Four parallel rods guide the sliding rail of a circuit-board holder. Their front ends are fixed; each rear end needs a support of its own on the deck.

- The rod is 6 mm across, with its axis 12 mm above the deck. It reaches 7 mm past the plane where the support may begin.
- The deck has a 5.5 mm hole for an M5 screw from below, 14 mm behind that plane and in line with the rod. The screw stands 11.2 mm out of the deck.
- Hole positions in the deck scatter by a tenth or two, and the rod must not be bent by them.
- Load across the rod: under 5 N.
- The rail is pushed back as far as it goes while the support is being set. Its clamp, which slides on one of the rods, then touches that rod's support and keeps the rail 20 mm off.

The shop makes 1,600 a year, for use indoors.

With under 5 N to carry, the block only has to put the rod's end in the right place. I mill it from aluminium, 16 × 22 × 21 mm.

The rod enters a 6.1 mm hole, 8 mm deep, so its end stops 1 mm short of the bottom. The M5 thread comes up from below, 12.5 mm deep for the 11.2 mm of screw. Its drilled hole rises past the rod's height, so it has to lie behind the rod; 3.5 mm of metal separates the two.

I use no dowels. The 5.5 mm deck hole lets the block shift 0.25 mm each way. The fitter pushes the rail back as far as it goes and then tightens the screw, so the block takes its place sideways from the rod and not from the deck's hole. Only its height comes from the deck.

The model, in CadQuery:

```python
"""Rod block. Its screw is tightened with the sliding rail pushed back as far as it goes, so that it takes its place sideways from the rod. The block begins at y = 0, and the deck's top is z = 182."""

import math
import cadquery as cq

PITCH = {2: 0.4, 2.5: 0.45, 3: 0.5, 4: 0.7, 5: 0.8, 6: 1, 8: 1.25}
DRILL_POINT = 140
SHELL_TOP = 172
DECK = 10
DECK_TOP = SHELL_TOP + DECK
DECK_THREAD = 12.5
RAIL_TOP = 203
ROD = 6
ROD_Z = 194


def point_depth(d):
    return d / 2 / math.tan(math.radians(DRILL_POINT / 2))


def tap(m, point, depth):
    """A thread, and its tap drill three pitches deeper."""
    pitch = PITCH[m]
    core = round(m - pitch, 2)
    end = depth + 3 * pitch
    return (
        cq.Workplane("XZ", origin=point)
        .polyline([
            (0, 0),
            (m / 2, 0),
            (m / 2, depth),
            (core / 2, depth),
            (core / 2, end),
            (0, end + point_depth(core)),
        ])
        .close()
        .revolve(360, (0, 0), (0, 1))
    )


block = (
    cq.Workplane("XY", origin=(0, 0, DECK_TOP))
    .box(16, 22, RAIL_TOP - DECK_TOP, centered=(True, False, False))
    .edges("|Z")
    .fillet(1)
)
rod_hole = cq.Workplane("XZ", origin=(0, 0, ROD_Z)).circle((ROD + 0.1) / 2).extrude(-8)

result = block.cut(rod_hole).cut(tap(5, (0, 14, DECK_TOP), DECK_THREAD))
```
